When the robot is lifted, its sprung drive wheels drop until something soft stops them. That is this part. Each wheel slides on two upright rods, 12 mm in diameter, that stand on a flat steel floor 42 mm wide. Take that floor as zero. At ride height the underside of the slide's bush, a flange 20 mm across, is 22 mm up; it must come to rest after 18 mm of drop. Each rod then takes 66 N. The part must stay at the foot of its rod when the bush rises again. It sees dust and some mop water. We need 8,000 a year, four to a robot.

The travel settles the thickness: 22 less 18 leaves 4 mm. A plain ring of natural rubber does the work, cut from 4 mm sheet on a steel-rule die, since its outline is only two circles.

The bore is 11.5 mm, half a millimetre under the rod, so the ring grips and stays down without a fixing. The outside is 24 mm. That leaves 2 mm beyond the bush's flange all round, so the flange's edge always lands on rubber, and the ring keeps 9 mm clear of each edge of the floor. The flange bears on about 200 mm², so 66 N makes 0.33 MPa, which is light for rubber.

The model, in build123d:

```python
"""Rebound ring."""

import math
from build123d import *

def tan(degrees):
    return math.tan(math.radians(degrees))


WHEEL_D = 170
AXLE_FLATS = 14
AXLE_Z = WHEEL_D / 2
ROD_D = 12
HEAVY_T = 4
REBOUND = 18
CARRIER_Z = AXLE_Z - AXLE_FLATS / 2 - HEAVY_T
BUSH_FLANGE = 1
CRADLE_Z = 47
ROD_Z = CRADLE_Z + HEAVY_T
RUBBER_GRIP = 0.5


def level(z):
    return Plane.XY.offset(z)


def stud(places, d, height, draft=0, mode=Mode.ADD):
    """Round stubs that rise from each place along its z axis, and widen by the draft."""
    with Locations(*places):
        if draft:  # not used here: the ring's walls are straight
            add(Solid.make_loft([Wire.make_circle(d / 2 + z * tan(draft), level(z)).transform_geometry(Matrix()) for z in (0, height)]), mode=mode)
        else:
            Cylinder(d / 2, height, align=(Align.CENTER, Align.CENTER, Align.MIN), mode=mode)


def tube(outer, inner, length):
    with BuildPart() as p:
        stud([Pos()], outer, length)
        stud([Pos()], inner, length, mode=Mode.SUBTRACT)
    return p.part


REBOUND_RING = (24, ROD_D - RUBBER_GRIP, CARRIER_Z - BUSH_FLANGE - REBOUND - ROD_Z)

result = tube(*REBOUND_RING)
```
